Road shocks must not lift the element pack inside an oil-filled capacitor, or it would pull on its soldered foils. Two of these parts stand between the pack and the lid's insulating liner, one on each side.

Take the pack's middle as origin. Below are the upper edges of six pressboard separators, each 1 mm thick, running across the pack at ±26, ±78 and ±130 mm along its length. Live foil ends lie 5 mm lower. The liner, 116 × 300 mm, is 50.5 mm above those edges. A live foil passes between the two parts with its edges 35 mm from the centreline.

The pack weighs about 10 kg; allow its full weight, 100 N, upward on the pair. Up to 36 kV stands between the pack's two ends, 170 kV at impulse. The can is dried under vacuum and flooded with oil, so nothing may hold air or foul the oil. 240 a year.

Everything round this part is live or soaked in oil, so I use pressboard: it insulates, dries under vacuum and takes up the oil.

It is a plain strip set on edge, 300 mm long, 50.5 mm high and 8 mm thick, sawn from board. The height fills the space between separators and liner, so the pack has no room to rise. The length matches the liner's and crosses all six separators, which keep the strip 5 mm above the live foil ends.

It stands 45 mm from the centreline. That leaves 6 mm to the foil between the pair, and 9 mm of liner outside. Glue on the liner holds it upright.

The two strips meet the separators on 2 × 6 × 8 × 1 = 96 mm², so a lift of 100 N presses the edges with about 1 MPa.

The model, in OpenSCAD:

```openscad
// Pack spacer. Stands between the separators and the lid's liner, so that the pack can't lift and pull on its tabs.
// The origin is the middle of the strip's lower edge, which lies on the separators, 45 to one side of the pack's middle.

$fn = 96;

CAN_H = 290;
CAN_T = 1.5;  // thin enough to follow the oil from -40 to 60 C with no void and no set
LID_T = 4;
ELEMENT_H = 215;
SEPARATOR_LIP = 5;
BOARD_T = 8;
PAD_T = 3;
FOLD_T = 3;
LINER_L = 300;
PACK_Z = CAN_T + PAD_T + FOLD_T + SEPARATOR_LIP;
LINER_Z = CAN_H - LID_T - PAD_T;

translate([-BOARD_T / 2, -LINER_L / 2, 0])
    cube([BOARD_T, LINER_L, LINER_Z - PACK_Z - ELEMENT_H - SEPARATOR_LIP]);
```
